The 2 mm steel shelf that carries a chiller's brimful 8 kg tank loses its stiffening lips between y 108 and 111 mm, where only 92 mm of flat sheet is left, and this part takes the bending across that gap from below. With x and y from the cabinet's middle, the tank is centred at y 5 and the shelf is held at y ±207, so the rear end carries 78 × 212 / 415 = 40 N and the gap sees 40 × 98 = 3,900 N·mm. Room under the shelf ends at y −45 in front, at a drip tray 23 mm down, at that tray's 7.1 mm posts at x ±38, y 135 and 185, and at two nuts, 7.9 across and 2 high, at x −2, y 143 and 195; the place is damp, and 1,500 a year are wanted.

Flat sheet alone would see 3,900 / (92 × 2² / 6) = 64 MPa at the gap, and it has only 61 mm⁴ to resist bending. A channel under it, 56 wide and 18 deep in 2 mm sheet, has about 4,700 mm⁴ and a section modulus of 342 mm³, so even alone it would carry the moment at 3,900 / 342 = 11 MPa.

It is laser-cut from galvanised DX51D and folded; the zinc protects it in the damp without painting. The 18 mm depth leaves 5 mm above the drip tray, and the width leaves 6.4 to each post.

The length of 210 mm, from y −25 to 185, reaches 133 mm under the lipped shelf in front of the gap and 74 behind it. It ends 6 mm before the rear nut. A 10 mm hole clears the other nut, so that the web lies flat on the shelf. Four 4.8 mm holes, 36 × 190 apart, take M4 studs near the ends.

The model, in build123d:

```python
"""Shelf beam. Its origin is the middle of the web's top face, which lies at x 0, y 80 from the cabinet's middle, against the shelf's underside."""

from build123d import *

T = 1.2  # panels, frames, deck and tank; inside bend radius one thickness
THICK = 2  # base, shelf and brackets
CLEAR = {3: 3.4, 4: 4.8, 5: 5.5}
HEIGHT = 536
BODY_Y = 220
CEILING = HEIGHT - T
MAGNET_H = 11.5
FRAME_Y = BODY_Y - T - MAGNET_H
PORT_X = 30
TANK_H = 240
FOAM = 20
WELD_FLANGE, STOP_NUT_H = 1, 3.2  # a weld stud's flange, and the nut under it against which the rim is drawn
GASKET_GAP = WELD_FLANGE + STOP_NUT_H
TANK_TOP = CEILING - GASKET_GAP
TANK_Z = TANK_TOP - TANK_H
RISER_Y = -96
BAY_FLOOR = 312
SHELF_LIP = 18
SHELF_Z = TANK_Z - T - FOAM
BEAM_Y, BEAM_L, BEAM_W, BEAM_HOLES = 80, 210, 56, (36, 190)  # carries the tank over the gap in the shelf's lips
PUMP_Y = 169
PUMP_HEAD_L = 30
PUMP_X = PORT_X - PUMP_HEAD_L / 2
FLANGE_GAUGE = 14
SHELF_SCREW_X = 28
PLATE_SCREW_X = 65
PLATE_SCREW_Z = 290
PUMP_GAUGE, PUMP_FOOT_PITCH = 17, 52
HEAD_HOLE = 10
UP = (0, 0, 1)
DOWN = (0, 0, -1)
BACK = (0, 1, 0)
SIDES = (1, -1)


def spot(x, y, z, out):
    """A place on a face, its z axis pointing out of it and its x axis level."""
    return Location(Plane((x, y, z), x_dir=(1, 0, 0) if out[2] else (-out[1], out[0], 0), z_dir=out))


def behind(spots, grip):
    """The far side of what screws pass through, where their nuts sit."""
    return [s * Pos(0, 0, -grip) * Rot(180, 0, 0) for s in spots]


def corners(w, h):
    return [(i * w / 2, j * h / 2) for i in SIDES for j in SIDES]


BEAM_AT = Pos(0, BEAM_Y, SHELF_Z - THICK)
SHELF_SCREWS = [spot(s * SHELF_SCREW_X, e * FRAME_Y, z - FLANGE_GAUGE, (0, e, 0)) for e, z in ((-1, BAY_FLOOR), (1, SHELF_Z)) for s in SIDES]
PLATE_SCREWS = [spot(s * PLATE_SCREW_X, RISER_Y + T, PLATE_SCREW_Z, BACK) for s in SIDES]
BEAM_STUDS = [spot(x, BEAM_Y + y, SHELF_Z, DOWN) for x, y in corners(*BEAM_HOLES)]
PUMP_BRACKET_SCREWS = [spot(PUMP_X - PUMP_GAUGE, PUMP_Y + s * PUMP_FOOT_PITCH / 2, SHELF_Z + THICK, UP) for s in SIDES]
SHELF_NUTS = behind(SHELF_SCREWS + PLATE_SCREWS, T + THICK) + behind(PUMP_BRACKET_SCREWS, 2 * THICK)


def outline(points):
    """A polygon; a third number rounds that corner."""
    with BuildSketch() as shape:
        with BuildLine():
            Polyline(*[p[:2] for p in points], close=True)
        make_face()
        for x, y, radius in (p for p in points if len(p) == 3):
            fillet(shape.vertices().sort_by_distance((x, y))[0], radius)
    return shape.sketch


def prism(sketch, plane, start, end, mode=Mode.ADD):
    """Extrudes a sketch of that plane from start to end along the third axis."""
    axis = Vector(*map(abs, plane.z_dir))
    extrude(Pos(axis * start) * plane.location * sketch, end - start, dir=axis, mode=mode)


def fold(points, plane, start, end, t=T, bend=1):
    """Folded sheet: the points follow one face, and the metal lies to their left. bend: the inside radius, in thicknesses."""
    inside, outside = bend * t, (bend + 1) * t
    points = [Vector(p) for p in points]
    ways = [(b - a).normalized() for a, b in zip(points, points[1:])]
    near, far = [], []
    for p, a, b in zip(points, ways[:1] + ways, ways + ways[-1:]):
        q = p + Vector(-a.Y - b.Y, a.X + b.X) * (t / (1 + a.dot(b)))
        turn = a.cross(b).Z
        near.append((p.X, p.Y, outside if turn > 0 else inside)[:3 if a is not b else 2])
        far.append((q.X, q.Y, inside if turn > 0 else outside)[:3 if a is not b else 2])
    prism(outline(near + far[::-1]), plane, start, end)


def holes(place, spots, d, reach=4):
    """Holes at places of the cabinet, in the piece that stands at place."""
    with Locations(*[place.inverse() * s for s in spots]):
        Cylinder(d / 2, 2 * reach, mode=Mode.SUBTRACT)


x = BEAM_W / 2
with BuildPart() as beam:
    fold([(x, -SHELF_LIP), (x, 0), (-x, 0), (-x, -SHELF_LIP)], Plane.XZ, -BEAM_L / 2, BEAM_L / 2, THICK)
    holes(BEAM_AT, behind(BEAM_STUDS, -THICK), CLEAR[4])
    holes(BEAM_AT, SHELF_NUTS[-1:], HEAD_HOLE)  # round a nut of the pump's bracket

result = beam.part
```
